A servo motor's front bearing takes the thrust of the shaft, and its outer ring must not shift or creep in the aluminium bracket. This part keeps it in.

Datum: the rear face of the outer ring.

- Bearing 6206: outside 62 mm; a part that bears on its outer ring may reach in to 54 mm diameter, no further.
- The bracket's face lies 0.2 mm in front of the datum. It offers three M3 threads on a 69 mm circle.
- Thrust: 490 N rearward.
- The winding forms a ring of 78.9 mm inner diameter round this place.
- The spinning rotor begins 6 mm behind the datum, and screw heads need 2.4 mm.
- 5,000 a year, inside a sealed, dry housing.

A flat ring does the job, so I blank it from 2 mm DC01 in one press tool and zinc plate it. The bore is 55 mm, which covers 3.5 mm of the bearing's outer ring all round and stays off its seal. The outside is 77 mm and leaves about 1 mm to the winding.

Three 3.4 mm holes on the 69 mm circle take pan head M3 screws. Each carries 490/3 = 163 N of thrust, little for an M3. With 2 mm of plate and 2.4 mm of head, 1.6 mm remain to the rotor.

The bracket lies 0.2 mm lower than the bearing, so the plate touches the bearing first and the screws bend it slightly on. That clamps the ring even when the bearing is a little narrow. A thicker plate would bend less and take up room in front of the rotor.

The part in CadQuery (millimetres):

```python
"""Bearing retainer. Clamps the outer ring of the locating bearing"""

from math import cos, radians, sin
import cadquery as cq

RETAINER = (55, 77, 2)  # bore, outside, thickness
RETAINER_PCD = 69
RETAINER_ANGLE = 30
CLEAR = {3: 3.4, 4: 4.5}


def polar(r, angle):
    return r * cos(radians(angle)), r * sin(radians(angle))


def circle_of(d, count, start):
    return [polar(d / 2, start + 360 * k / count) for k in range(count)]


RETAINER_HOLES = circle_of(RETAINER_PCD, 3, RETAINER_ANGLE)

result = (
    cq.Workplane("XY")
    .circle(RETAINER[1] / 2)
    .circle(RETAINER[0] / 2)
    .pushPoints(RETAINER_HOLES)
    .circle(CLEAR[3] / 2)
    .extrude(RETAINER[2])
)
```
